- Holds electrical panels, and a charging socket, off the inside of a driverless pallet stacker's body.
- Bridges a 32 mm gap between a flat steel face of the body, 6 mm thick, and a 4 mm flange.
- An M6 x 16 screw comes through the flange, in some places over a 1.6 mm washer.
- At the socket, an opening in the body ends 16 mm from the screw's axis.
- A panel with its gear weighs about 8 kg. In a 5 g jolt each support takes about 100 N across its end.
- The body is a welded steel assembly, powder coated as a whole. Indoors, dry.
- 1,800 a year.

The part fills a 32 mm gap and offers an M6 thread, so a piece of 16 mm round bar sawn to 32 mm does it. Mild steel S235 welds to the body and is coated with it.

Strength doesn't set the diameter. 100 N at 32 mm is 3.2 N m, which on a 16 mm bar is 8 MPa. The 16 mm leave 5 mm of wall round the thread and a good ring to weld, and still clear the socket's opening by 8 mm.

The screw reaches at most 12 mm in, so the thread is 14 deep. Its drilled hole ends 13.5 mm short of the welded end, so the weld can't break into it. Both ends are plain saw cuts. One length serves the panels and the socket.

CAD program (CadQuery, mm):

```python
"""Panel boss."""

import cadquery as cq

PITCH = {3: 0.5, 4: 0.7, 5: 0.8, 6: 1, 8: 1.25, 10: 1.5, 12: 1.75, 16: 2}
BRIDGE_X = (-356, -236)
BOSS_D = 16
PANEL_FACE = -204
BOSS_L = PANEL_FACE - BRIDGE_X[1]  # the same bosses carry the panels' ears and the charging socket


def blind_hole(d, top, depth):
    """A drilled hole down the z axis from top, with its conical end."""
    return (
        cq.Workplane("XZ")
        .polyline([(0, top), (d / 2, top), (d / 2, top - depth), (0, top - depth - 0.3 * d)])
        .close()
        .revolve(360, (0, 0), (0, 1))
    )


def tapped_blind(d, top, depth):
    pitch = PITCH[d]
    thread = cq.Workplane("XY", origin=(0, 0, top)).circle(d / 2).extrude(-depth)
    return blind_hole(d - pitch, top, depth + 3 * pitch).union(thread)


result = (
    cq.Workplane("XY")
    .circle(BOSS_D / 2)
    .extrude(BOSS_L)
    .cut(tapped_blind(6, BOSS_L, 14))
)
```
